When a crane lifts our 2.75 t transfer cart, it pulls on four swivel eye bolts in the side walls, and each needs an anchor in the welded steel frame. The bolt is M30 with a 45 mm shank and a 65 mm flange that must seat directly on the anchor's outer face. Taking the bolt's axis as datum, frame rails 60 deep and 80 high arrive from left and right, 60 mm away, with their tops 60 mm above the axis and their outer faces flush with the seat. A 20 mm plate meets the inner face at axis height. A cover plate over the wall is held by four M6 screws at ±48 across and ±35 up, which reach 11 mm in. The sling pulls with up to 16 kN, as much as 30 degrees from plumb along the wall, 60 mm out from the seat. We need 160 a year.

The pull is 16 kN on a 60 mm lever, so the thread wants solid metal; a tube wall can't hold an M30. I saw a block from S355 flat bar, which welds straight to the rails. It is 60 mm thick, the same as the rails, so both faces run flush and the flange gets a flat seat. The M30 goes right through, and the 45 mm shank engages by 1.5 diameters.

The face is 120 x 120 mm. That width fills the gap between the rails and leaves 9 mm of steel outside the M6 threads at ±48. The height brings the top level with the rails and carries the block 40 mm below them, so there is a ledge for the weld under each rail. The four M6 threads are blind, 14 mm deep for screws that reach 11.

CAD program (FreeCAD, mm):

```python
"""Eye block."""

import FreeCAD as App
import Part
from FreeCAD import Vector

EYE_D = 30
EYE_BLOCK = 120
EYE_SCREWS = [(x, z) for x in (-48, 48) for z in (-35, 35)]
POST = 60
PITCH = {3: 0.5, 4: 0.7, 5: 0.8, 6: 1, 8: 1.25, 10: 1.5, 12: 1.75, 16: 2, 20: 2.5, 30: 3.5}
INWARD = Vector(0, -1, 0)


def wall_holes(shape, places, d, depth):
    """Holes that enter at each place, along INWARD."""
    return shape.cut([Part.makeCylinder(d / 2, depth, p, INWARD) for p in places])


def drilled_holes(shape, places, d, depth):
    """Blind holes of that full depth, with the point of a 118 degree drill."""
    shape = wall_holes(shape, places, d, depth)
    return shape.cut([Part.makeCone(d / 2, 0, 0.3 * d, p + INWARD * depth, INWARD) for p in places])


def core_size(d):
    return round(d - PITCH[d] + 0.01, 1)


def tapped_holes(shape, places, d, depth):
    """Blind threads; the core hole runs three pitches further."""
    shape = drilled_holes(shape, places, core_size(d), depth + 3 * PITCH[d])
    return wall_holes(shape, places, d, depth)


eye_block = Part.makeBox(EYE_BLOCK, POST, EYE_BLOCK, Vector(-EYE_BLOCK / 2, -POST / 2, -EYE_BLOCK / 2))
eye_block = wall_holes(eye_block, [Vector(0, POST / 2, 0)], EYE_D, POST)  # M30 for a swivel eye bolt, which seats on this face
eye_block = tapped_holes(eye_block, [Vector(x, POST / 2, z) for x, z in EYE_SCREWS], 6, 14)

result = eye_block
Part.show(result)
```
